Rotor shaft for a direct-drive servo motor, 7000 rpm, 10,000 a year. z runs rearward from the mounting face.
- Output: 9 j6 from z -20 to 0, key 3 x 3 x 14, M3 thread in the end. Loads: 275 N radial at z -10 and 2.8 N m.
- A shaft seal for 12 mm may be pushed on from the front and runs between z 1.9 and 8.9.
- Bearings: 12 bore at z 10 to 18, fixed both ways, with a 12 x 1 retaining ring in front; 10 bore at z 99 to 107, pressed on from behind.
- Magnets: four rows of six arcs, 10.5 inner radius, from z 29.5 to 81.5, glued on. They need a path for the flux behind them and a stop for the first row.
- Encoder: 1:3 cone, 6.5 at its large end, drawn in at the rear by an M3 screw; the shaft ends at z 110.
- Stator bore 28.

The magnets need a steel core anyway, so I turn it in one piece with the shaft: no press fit to slip, and core and journals run true to each other. C45 bar does for both, but at about 20 HRC it is too soft where the seal runs: at 7000 rpm the lip slides at 4.4 m/s, which calls for 55 HRC. So that land, z 1.9 to 8.9, is induction-hardened to 55 HRC before it is ground, deep enough to leave at least 0.3 of hard skin afterwards.

The journals are ground between centres to k5. For that the front cone is 60° and 4.3 across, which makes it 0.87 deep; a 90° cone 3.8 across would be only 0.25 deep and wouldn't fit the centre. Its mouth stays 0.55 clear of the keyway's floor. At the rear a centre would ride on the mouth of the encoder's cone and spoil it, so there the shaft runs on a plug with its own 60° centre, drawn into the encoder's cone by the M3 thread. The plug is 9 across at most, so that the wheel passes it.

Bending is worst at the front bearing: 275 × 24 / 170 mm³ = 39 MPa, low for C45 even with a sharp corner. The root of the 9 mm end sees 38, and the retaining-ring groove, 11.5 across, 37.

From the front, a cone from 10.2 to 12 leads the seal's lip on. A 16 mm shoulder stops the front bearing. A collar only 0.4 higher than the 21 mm core sets the first magnet row. Behind the core the shaft drops to 13, which saves inertia and gives the rear bearing its shoulder.

The keyway is 1.8 deep and open at the end. The front thread is relieved at its mouth, so the tap cuts only 6 mm.

The model, in build123d:

```python
"""Shaft. The rotor's core is turned with it; the first row of magnets lies against a low collar."""

from build123d import *

SEAL_LEAD_D = 10.2
SEAL_LEAD_L = 1.9  # from here to the circlip's groove the seal's land is induction-hardened to 55 HRC, then ground
M3 = 3
M3_CORE = 2.5
TAP_RUN_OUT = 0.8
LEAD_IN = 0.4
FRONT_BEARING, FRONT_BEARING_AT = (12, 28, 8, 17.1), 10  # 6001
REAR_BEARING, REAR_BEARING_AT = (10, 26, 8, 15.1), 99  # 6000
FRONT_BEARING_END = FRONT_BEARING_AT + FRONT_BEARING[2]
CIRCLIP_GROOVE = 11.5
CIRCLIP_SLOT = 1.1
SHAFT_D, SHAFT_OUT, SHAFT_CHAMFER, SHAFT_TAP, CENTRE_D = 9, 20, 0.5, 9, 4.3  # IEC 60072 shaft end 9 x 20, j6
TAP_RELIEF_D, TAP_RELIEF_L = 3.3, SHAFT_TAP - 2 * M3  # the end's M3 is relieved at its mouth, so that the tap cuts only 2 d
KEY_W = 3
KEYWAY_DEEP = 1.8
KEYWAY_END = -3.4
COLLAR_D, CORE_SEAT, MAGNET_STOP_D, MAGNET_STOP_L, NECK_D, SHAFT_END = 16, 21, 21.8, 1.5, 13, 110
TAPER_D, TAPER_SMALL, TAPER_L, TAPER_TAP = 6.5, 4.5, 6, 14  # encoder cone 1:3
K5 = 0.005
P9 = 0.02
FRONT_JOURNAL, REAR_JOURNAL, KEYWAY_W = FRONT_BEARING[0] + K5, REAR_BEARING[0] + K5, KEY_W - P9
STACK_AT = 29.5
LAMINATION_T = 0.5
LAMINATIONS = 104
STACK_L = LAMINATION_T * LAMINATIONS
STACK_END = STACK_AT + STACK_L
UP = (Align.CENTER, Align.CENTER, Align.MIN)
DOWN = (Align.CENTER, Align.CENTER, Align.MAX)
CUT = Mode.SUBTRACT


def half_section(*points):
    """A closed outline of (radius, z) points, to revolve about z."""
    with BuildSketch(Plane.XZ) as section:
        Polygon(*points, align=None)
    return section.sketch


CIRCLIP_AT = FRONT_BEARING_AT - CIRCLIP_SLOT
SHAFT_FRONT_PROFILE = [
    (SHAFT_D / 2 - SHAFT_CHAMFER, -SHAFT_OUT), (SHAFT_D / 2, SHAFT_CHAMFER - SHAFT_OUT), (SHAFT_D / 2, 0), (SEAL_LEAD_D / 2, 0),
    (FRONT_JOURNAL / 2, SEAL_LEAD_L), (FRONT_JOURNAL / 2, FRONT_BEARING_END), (COLLAR_D / 2, FRONT_BEARING_END), (COLLAR_D / 2, STACK_AT - MAGNET_STOP_L),
    (MAGNET_STOP_D / 2, STACK_AT - MAGNET_STOP_L)]
SHAFT_REAR_PROFILE = [
    (REAR_JOURNAL / 2 - LEAD_IN, SHAFT_END), (REAR_JOURNAL / 2, SHAFT_END - 2 * LEAD_IN), (REAR_JOURNAL / 2, REAR_BEARING_AT), (NECK_D / 2, REAR_BEARING_AT),
    (NECK_D / 2, STACK_END + LEAD_IN), (CORE_SEAT / 2 - LEAD_IN, STACK_END + LEAD_IN), (CORE_SEAT / 2, STACK_END), (CORE_SEAT / 2, STACK_AT), (MAGNET_STOP_D / 2, STACK_AT)]

with BuildPart() as shaft:
    revolve(half_section((0, -SHAFT_OUT), *SHAFT_FRONT_PROFILE, *SHAFT_REAR_PROFILE[::-1], (0, SHAFT_END)), Axis.Z)
    revolve(half_section((CIRCLIP_GROOVE / 2, CIRCLIP_AT), (COLLAR_D, CIRCLIP_AT), (COLLAR_D, FRONT_BEARING_AT), (CIRCLIP_GROOVE / 2, FRONT_BEARING_AT)), Axis.Z, mode=CUT)
    with Locations((0, 0, -SHAFT_OUT)):
        Cylinder(M3 / 2, SHAFT_TAP, align=UP, mode=CUT)
        Cylinder(M3_CORE / 2, SHAFT_TAP + TAP_RUN_OUT, align=UP, mode=CUT)
        Cylinder(TAP_RELIEF_D / 2, TAP_RELIEF_L, align=UP, mode=CUT)
        Cone(CENTRE_D / 2, 0, CENTRE_D / 2 * 3 ** 0.5, align=UP, mode=CUT)  # 60 degree centre for grinding
    with Locations((0, 0, SHAFT_END)):  # for grinding, a plug with a 60 degree centre is drawn into this cone
        Cone(TAPER_SMALL / 2, TAPER_D / 2, TAPER_L, align=DOWN, mode=CUT)
        Cylinder(TAPER_SMALL / 2, TAPER_L + 1, align=DOWN, mode=CUT)
        Cylinder(M3 / 2, TAPER_TAP, align=DOWN, mode=CUT)
        Cylinder(M3_CORE / 2, TAPER_TAP + TAP_RUN_OUT, align=DOWN, mode=CUT)
    with BuildSketch(Plane.XZ.offset(KEYWAY_DEEP - SHAFT_D / 2)):
        with Locations((0, -SHAFT_OUT)):
            SlotOverall(2 * (SHAFT_OUT + KEYWAY_END), KEYWAY_W, rotation=90)
    extrude(amount=-KEY_W, mode=CUT)

result = shaft.part
```
